Front door of a 10 kV switchgear cell, hinged on the right, flush with the frame; 600 a year. The opening is 710 wide and 1,684 high, with a stop face 24 mm behind the front and 23 wide all round. Measure from the opening's right edge and mid-height.

- Three hinges, at 0 and 690 up and down: pins 13 in and 9 behind the front. Each has an 80 mm frame leaf that reaches the pin from the frame side, and a door leaf with M5 fixings 20 and 40 beyond the pin.
- Two quarter-turn locks, M22 with flats 20 apart, cams 45 long, gripping 26 behind the front.
- Bow handle: two M5, 120 apart.
- The operator looks at the switch's gap through a clear area of at least 80 x 75, about 440 above mid-height and central.
- An earth lead ends on the door.

It is moved by hand, so keep it under 18 kg bare.

A folded pan is stiff enough for its size and light. In 1.5 mm steel, 702 x 1,676 weighs about 15 kg; 2 mm would make 20. It is lasered and folded from DC01, and powder coated after the studs are in, so that they hold in bare metal.

Gaps of 4 mm all round set the size. Three flanges are 19 deep and clear the stop face. The free one is 24, so it alone meets the stop and leaves the front flush. On the hinged side, 84 mm slots in the flange let the frame leaves reach the pins.

The locks sit 650 from the hinged edge, 500 above and below the middle, where the cams lap the stop by 12. Their holes have four flats against turning. The handle is in line between them.

The window is 90 x 85, with four studs round it for a pane. Corners are relieved at the bends.

The studs for hinges and pane leave the earth lead nothing to end on, so it gets an M6 earthing stud of its own, 100 from the hinged edge and 705 below the middle, clear of the lowest hinge. It is welded on inside before coating and needs no hole. Its contact collar is capped against the powder, so that the lead's lug lies on bare metal.

The part in build123d (millimetres):

```python
"""Door. x runs from its hinged edge, 4 in from the opening's right edge, to the free edge; y up from mid-height; z inward from the front."""

from itertools import pairwise
from build123d import *

WIDTH = 1000
FRAME_H = 1860
HALF = WIDTH / 2
T = 2
PAN_T = 1.5
BEND_R = 2
M5_STUD = 5
M5_HOLE = 5.5
SIDES = (-1, 1)
UP = (0, 0, 1)
POST_FACE = 145
REVEAL = 24
REBATE = 23
DOORWAY_X = HALF - POST_FACE
SILL_H, HEADER_H = 96, 80
HEADER_Z = FRAME_H - HEADER_H
PIN_IN = 9
LEAF_L = 80
FORK_STUDS = (20, 40)
PAN_D, DOOR_GAP = 19, 4
DOOR_W = 2 * (DOORWAY_X - DOOR_GAP)
DOOR_H = HEADER_Z - SILL_H - 2 * DOOR_GAP
DOOR_HINGES = (-690, 0, 690)
LOCK_D = 22
LOCK_FLATS = 20
CAM_L = 45
CAM_LAP = 12
DOOR_LOCK_X, DOOR_LOCK_Y = DOOR_W + DOOR_GAP - REBATE - CAM_L + CAM_LAP, 500
WINDOW, WINDOW_AT = (90, 85), (DOOR_W / 2, 440)
PANE_STUDS = (112, 107)
HANDLE_SCREWS = 120
WINDOW_STUDS = [(WINDOW_AT[0] + s * PANE_STUDS[0] / 2, WINDOW_AT[1] + k * PANE_STUDS[1] / 2) for s in SIDES for k in SIDES]
DOOR_STUDS = [(PIN_IN + x, y) for y in DOOR_HINGES for x in FORK_STUDS]


class Folded(BaseSketchObject):
    """Section of a folded sheet, t thick with inside radius r: the metal lies left of the path."""

    def __init__(self, *path, t=T, r=BEND_R):
        near = [Vector(p) for p in path]
        lefts = [Vector(UP).cross(b - a).normalized() for a, b in pairwise(near)]
        turns = list(zip(lefts[:1] + lefts, lefts + lefts[-1:]))
        far = [p + (a + b) * t / (1 + a.dot(b)) for p, (a, b) in zip(near, turns)]
        radii = [r + t if a.cross(b).Z > 0 else r for a, b in turns[1:-1]]
        face = Face(Wire.make_polygon(near + far[::-1]))
        for corner, radius in zip(near[1:-1] + far[1:-1], radii + [2 * r + t - other for other in radii]):
            face = face.fillet_2d(radius, [face.vertices().sort_by_distance(corner)[0]])
        super().__init__(face)


def facing(axis, points):
    return [Plane(p, z_dir=axis).location for p in points]


def holes(d, axis, points):
    """Round holes through the one wall that each point lies on."""
    with Locations(*facing(axis, points)):
        Cylinder(d / 2, 4 * T, mode=Mode.SUBTRACT)


def block(xs, ys, zs, mode=Mode.ADD):
    with Locations((min(xs), min(ys), min(zs))):
        Box(*[abs(b - a) for a, b in (xs, ys, zs)], align=Align.MIN, mode=mode)


def notch(xs, ys, zs):
    block(xs, ys, zs, Mode.SUBTRACT)


def pan(width, length, near, far, t):
    """A sheet from x = 0 to width with four flanges toward +z and relieved corners."""
    relief, gap, end = BEND_R + t + 1, t + 0.3, length / 2
    with BuildPart() as folded:
        with BuildSketch(Plane.XZ):
            Folded((0, near), (0, 0), (width, 0), (width, far), t=t)
        extrude(amount=end - relief, both=True)
        with BuildSketch(Plane.YZ.offset(relief)):
            Folded((-end, near), (-end, 0), (end, 0), (end, near), t=t)
        extrude(amount=width - 2 * relief)
        for x, y, high in ((0, -end, near), (width - t, end - t, far)):  # above the reliefs the flanges close the corners
            block((x, x + t), (gap - end, end - gap), (relief, high))
            block((gap, width - gap), (y, y + t), (relief, near))
    return folded.part


def hinged_pan(width, length, hinges, locks, studs):
    """The door's pan with its slots, lock holes and stud holes. Its free flange is the deepest, and stops it when shut."""
    with BuildSketch() as cut_out:  # for a quarter-turn lock, 22.5 with four flats 20.2
        Circle(LOCK_D / 2 + 0.25)
        Rectangle(LOCK_FLATS + 0.2, LOCK_FLATS + 0.2, mode=Mode.INTERSECT)
    with BuildPart() as leaf:
        add(pan(width, length, PAN_D, REVEAL, PAN_T))
        for y in hinges:
            notch((0, PAN_T), (y - LEAF_L / 2 - 2, y + LEAF_L / 2 + 2), (PIN_IN - 2, PAN_D))
        with BuildSketch(), Locations(*locks):
            add(cut_out.sketch)
        extrude(amount=PAN_T, mode=Mode.SUBTRACT)
        holes(M5_STUD, UP, studs)
    return leaf.part


with BuildPart() as door:
    add(hinged_pan(DOOR_W, DOOR_H, DOOR_HINGES, [(DOOR_LOCK_X, s * DOOR_LOCK_Y) for s in SIDES], WINDOW_STUDS + DOOR_STUDS))
    with BuildSketch(), Locations(WINDOW_AT):
        RectangleRounded(*WINDOW, 6)
    extrude(amount=PAN_T, mode=Mode.SUBTRACT)
    holes(M5_HOLE, UP, [(DOOR_LOCK_X, s * HANDLE_SCREWS / 2) for s in SIDES])

# The M6 earthing stud is welded on inside at (100, -705), before coating, and needs no hole
result = door.part
```
